A spinning mop is raised and lowered by a cam in its drive gear. The gear carries the lower ramps; this piece adds the upper ones, which push the mop down. Heights run up from the gearbox's outer face, on the mop's axis.

- The gear's hollow acetal boss, 10.75 mm across at its end and wider below by 0.6° a side, rises to 14.3 mm. The piece turns with it for good.
- A 6 mm steel spindle passes through and rises to 17.3 mm.
- A cross pin, 2 mm thick and 10 mm long, sits in the spindle. It climbs from 1.8 to 12.8 mm in 110° anticlockwise, seen from above, within two slots in the boss, which are open at the top and end 1.1 mm beyond the pin's centre line. It must not slip out of the spindle.
- The gear's ramps lie 1.08 mm under the pin's centre, measured square to the ramp at the spindle.
- Steady push on the pin: 5 N. 180 rpm.
- An air channel passes 10.4 mm from the axis.
- 50,000 a year.

Two helical faces inside a cup are easy for a mould's core and hard for a cutter, so this is a moulding. Acetal slides well on the steel pin, and it welds to the acetal boss by ultrasound. A flat roof on the boss's flat end would warm all over and weld poorly, so a pointed bead, 0.5 mm high and 0.6 mm wide, hangs under the roof there and melts first. The pin's top comes within 0.5 mm of the roof, where a bead all round would touch it. The bead therefore stands in two arcs, each 2.2 mm long, which end 0.5 mm short of the slots. Even if the melt spreads no wider than the bead, the push of 5 N loads the weld with only 5 / (2 × 2.2 × 0.6) = 1.9 MPa; solid acetal bears about 60 MPa.

The cup has the boss's taper of 0.6° and slides over it with 0.05 mm free at each side: a squeeze would hold the welding press's force off the bead. As the bead melts, the roof sinks onto the boss's end. Two ramps hang from its roof into the boss's slots, with 0.1 mm free at each side. Their undersides rise 11 mm in 110° and lie as far above the pin's centre as the gear's ramps lie below. The pin so runs in a gap of 2.16 mm and can push neither way far before it meets a face.

The wall closes round the slots and keeps the 10 mm pin from working out. The wall is 1.5 mm thick and the roof 1.6 mm. At 14.2 mm across, the cap stays 3.3 mm off the air channel. It starts 0.3 mm above the gearbox, so it doesn't rub, and a hole of 6.5 mm in the roof, which narrows to 6.3 mm between the ramps, lets the spindle through.

The model, in CadQuery:

```python
"""Left lift cap. Here z is the height above the floor; the gearbox's outer face lies at z = 46.2."""

import math
import cadquery as cq

WALL = 2
STEEP = 0.6
LEAD = 0.3
LAND = 2.6
CASE_DEPTH = 13
CASE_FLOOR = 2.2
AXLE_D = 6
MOP_LIFT = 11
LIFT_TURN = 110
CASE_Z = 29  # underside of the upright gear cases
PLATE_Z = CASE_Z + CASE_FLOOR + CASE_DEPTH
CAM_D = 11
CROSS_PIN_Z = 59


def sin(angle):
    return math.sin(math.radians(angle))


def cos(angle):
    return math.cos(math.radians(angle))


def polar(radius, angle):
    """A place in plan; the angle runs from -y toward +x."""
    return radius * sin(angle), -radius * cos(angle)


def turned(points):
    """Revolves a section of (radius, z) about the upright axis."""
    return cq.Workplane("XZ").polyline(points).close().revolve(360, (0, 0, 0), (0, 1, 0))


CAM_TOP_D = CAM_D - 0.25
LIFT_PITCH = MOP_LIFT * 360 / LIFT_TURN
RAMP_CLEAR = 1.08 / math.cos(math.atan(LIFT_PITCH / (math.pi * (AXLE_D + 0.2))))


def pin_sweep(z0, z1, less=0):
    """What one end of the cross pin passes over in plan, from the x axis turning anticlockwise, as a prism from z0 to z1."""
    wide = 1.1 - less
    points = [
        (2, -wide),
        (9, -wide),
        (9, 9),
        (9 * cos(LIFT_TURN) - wide * sin(LIFT_TURN), 9 * sin(LIFT_TURN) + wide * cos(LIFT_TURN)),
        (2 * cos(LIFT_TURN) - wide * sin(LIFT_TURN), 2 * sin(LIFT_TURN) + wide * cos(LIFT_TURN)),
    ]
    return cq.Workplane("XY").workplane(offset=z0).polyline(points).close().extrude(z1 - z0)


def over_helix(z):
    """What lies above a helicoid that rises anticlockwise from height z on the x axis."""
    back = 30
    a0, a1 = 90 - back - 170, 90 - back
    middle = (a0 + a1) / 2
    return (
        cq.Workplane("XY")
        .workplane(offset=z - back * LIFT_PITCH / 360)
        .moveTo(*polar(1, a0))
        .lineTo(*polar(12, a0))
        .threePointArc(polar(12, middle), polar(12, a1))
        .lineTo(*polar(1, a1))
        .threePointArc(polar(1, middle), polar(1, a0))
        .close()
        .twistExtrude(200 * LIFT_PITCH / 360, 200)
    )


low, top = CROSS_PIN_Z - MOP_LIFT, CROSS_PIN_Z + 1.5
bottom = PLATE_Z + WALL + 0.3
cap = turned([(0, bottom), (7.1, bottom), (6.9, top + 1.6), (0, top + 1.6)])

# slides on the boss, so that the press bears on the bead
socket_r = (CAM_TOP_D + 0.1) / 2
mouth = socket_r + (top - bottom - LEAD) * math.tan(math.radians(STEEP))
cap = cap.cut(
    turned([(0, bottom), (mouth + LEAD, bottom), (mouth, bottom + LEAD), (socket_r, top), (0, top)])
)

ramp = (
    pin_sweep(low + 1.2, top + 0.5, 0.1)
    .intersect(over_helix(low + RAMP_CLEAR))
    .intersect(cq.Workplane("XY").workplane(offset=40).circle((CAM_D + 1) / 2).extrude(30))
)
cap = cap.union(ramp).union(ramp.rotate((0, 0, 0), (0, 0, 1), 180))

bead = turned([(4.15, top + 0.1), (4.5, top - 0.5), (4.85, top + 0.1)])  # energy director: melts into the boss's end
way = pin_sweep(top - 1, top + 1, -0.5)  # the bead keeps 0.5 off the boss's slots
cap = cap.union(bead.cut(way).cut(way.rotate((0, 0, 0), (0, 0, 1), 180)))

# the axle's hole narrows to a straight land
axle_r = (AXLE_D + 0.3) / 2
axle_mouth = axle_r + (top + 1.6 - low - LAND) * math.tan(math.radians(STEEP))
cap = cap.cut(
    turned([(0, top + 1.6), (axle_mouth, top + 1.6), (axle_r, low + LAND), (axle_r, low), (0, low)])
)

result = cap
```
